Two upright links carry the level head of a gear-shifting robot. This axle crosses their tops and lets the head stay level while the links lean either way.

Datum: the axle's middle.

- Ball bearings 10 x 22 x 6 mm sit in the head's cheeks, whose inner faces are 60 mm either side. The axle rocks 38° each way in them.
- The links stand 40 mm either side. Each ends in a fork 26.4 mm wide inside, with an 8 mm pin square to the axle and through its axis.
- The links swing 28° sideways on these pins, and the forks straddle the axle as they do.
- Load: about 0.4 kN at each bearing, across the axle.
- Dry running; 30 a year.

Each link needs a cross joint: the axle turns in the head, and the pin turns in the axle. I make both joints in one bar, turned in one chucking so that the two journals run true, then milled and cross-bored.

At each link the bar is 28 mm across and 22 mm long, with a 10 H7 bore for two flanged bushes that run dry on the 8 mm pin. Flats bring it to 24 mm. With a 1 mm flange on each side, 0.2 mm of play per side remains in the fork.

Between the links it narrows to 16 mm, so a leaning fork passes over it. Outside them it is 13 mm, where 0.4 kN at 12 mm gives 22 MPa. The 10 mm journals are 6 mm long and are pressed into the bearings. In 7075-T6 the stresses are low, and the moving head stays light.

CAD program (CadQuery, mm):

```python
"""Top axle. Along Z: a cross for each front link, and a journal for each head cheek."""

import cadquery as cq

LEAD_IN = 0.4
JOURNAL_PRESS = 0.01
BUSH_OD = 10
AXLE_D = 10
HEAD_BEARING = (10, 22, 6, 13.8)  # 6900
TOWER_HALF = 40
CROSS_HALF = 12
NECK_D = 16
CROSS_D = 28
CHEEK_IN = 60

r, end = (AXLE_D + JOURNAL_PRESS) / 2, CHEEK_IN + HEAD_BEARING[2]
half = [
    (NECK_D / 2, TOWER_HALF - 11),
    (CROSS_D / 2, TOWER_HALF - 11),
    (CROSS_D / 2, TOWER_HALF + 11),
    (6.5, TOWER_HALF + 11),
    (6.5, CHEEK_IN),
    (r, CHEEK_IN),
    (r, end - LEAD_IN),
    (r - LEAD_IN, end),
    (0, end),
]

part = (
    cq.Workplane("XZ")
    .polyline(half + [(x, -z) for x, z in reversed(half)])
    .close()
    .revolve(360, (0, 0, 0), (0, 1, 0))
)

flats = (
    cq.Workplane("XY")
    .pushPoints([(0, k * (CROSS_HALF + 5)) for k in (-1, 1)])
    .box(CROSS_D, 10, 2 * end)
)
part = part.cut(flats)

# An H7 seat with a lead-in at each open end.
part = (
    part.copyWorkplane(cq.Workplane("XZ", origin=(0, -CROSS_HALF, 0)))
    .pushPoints([(0, k * TOWER_HALF) for k in (-1, 1)])
    .hole(BUSH_OD)
    .faces("<Y or >Y")
    .edges("%CIRCLE")
    .chamfer(LEAD_IN)
)

result = part
```
